- Job: a level cross-piece that keeps a tall, narrow frame square when 30 N on an outstretched hand twists it with 18 N m. It also anchors a removable rear cover.
- Datum: middle of its front edge, on the back of the front sheet.
- Side uprights: acrylic, 5 thick, inner faces 67.5 mm to each side, with slots 30.3 × 5.3 centred 33 back.
- Rear cover: lies 66 back, held by M4 screws 35 to each side that enter level, up to 11.2 deep. Their nuts cannot be reached once the frame is closed.
- Three leads climb the front sheet 35 mm to the figure's right; connector ends of 15 × 7 are threaded past.
- Dry, outdoors in the sun. Frame weight counts.
- 40 needed a year.

Twist makes the frame's cross-section lean into a diamond, and a plate that fills the section resists that in its own plane. I cut it by laser from 5 mm acrylic, 135 × 66 mm, with a 30 mm tab at each end to cement into the uprights.

The cover's screws come in edgewise, where a thread in acrylic would split it. Each gets a T-slot instead: a 4.4 mm way, 13 mm deep, with a pocket that holds an M4 nut 5 mm in from the edge. A bead of epoxy keeps the nut there when the screw is out.

A front notch 30 × 16 mm passes the leads and their connectors. A 104 × 20 mm slot in the middle saves weight; it leaves 10 mm to the notch, 7 mm to the T-slots and 15.5 mm at each end, so the plate stays a closed frame.

The part in build123d (millimetres):

```python
"""Deck. The brief's datum is at y = 4: y = 0 is the front of the front sheet. z = 0 is the deck's underside."""

from build123d import *

THICK = 5
FACE = 4  # thickness of the front sheet
PLAY = 0.3  # of a tab in its slot
LEAD_IN = 0.8  # chamfer at the corners of a tab
TAB = 30  # usual width of a tab
NUT_SEAT, NUT_POCKET, SCREW_SLOT = 5, (7.3, 3.6), (4.4, 13)  # T-slot for an M4 nut
REAR_Y = 70
FRAME_DEEP, FRAME_Y = REAR_Y - FACE, (REAR_Y + FACE) / 2
RIB_X = 70
DECK_SCREW_X = 35
DECK_WINDOW, DECK_WINDOW_Y = (104, 20), 40
LOOM_X = -35
LOOM_NOTCH = (30, 16)


def tab(reach):
    """A tab toward +y with chamfered corners; it stops short of the slot's depth."""
    with BuildSketch() as face:
        with Locations((0, reach - PLAY)):
            Rectangle(TAB, reach, align=(Align.CENTER, Align.MAX))
        chamfer(face.vertices().group_by(Axis.Y)[-1], min(LEAD_IN, reach / 3))
    return face.sketch


def t_slot():
    """The way for a screw toward +y from an edge, with the pocket for its nut."""
    with BuildSketch() as face:
        Rectangle(*SCREW_SLOT, align=(Align.CENTER, Align.MIN))
        with Locations((0, NUT_SEAT)):
            Rectangle(*NUT_POCKET, align=(Align.CENTER, Align.MIN))
    return face.sketch


def spot(x, y, angle):
    return Location((x, y, 0), angle)


half = RIB_X - THICK / 2
with BuildPart() as deck:
    with BuildSketch():
        with Locations((0, FRAME_Y)):
            Rectangle(2 * half, FRAME_DEEP)
        with Locations(spot(-half, FRAME_Y, 90), spot(half, FRAME_Y, -90)):
            add(tab(THICK))
        with Locations(spot(-DECK_SCREW_X, REAR_Y, 180), spot(DECK_SCREW_X, REAR_Y, 180)):
            add(t_slot(), mode=Mode.SUBTRACT)
        with Locations((LOOM_X, FACE)):
            RectangleRounded(LOOM_NOTCH[0], 2 * LOOM_NOTCH[1], 5, mode=Mode.SUBTRACT)
        with Locations((0, DECK_WINDOW_Y)):
            SlotOverall(*DECK_WINDOW, mode=Mode.SUBTRACT)
    extrude(amount=THICK)

result = deck.part
```
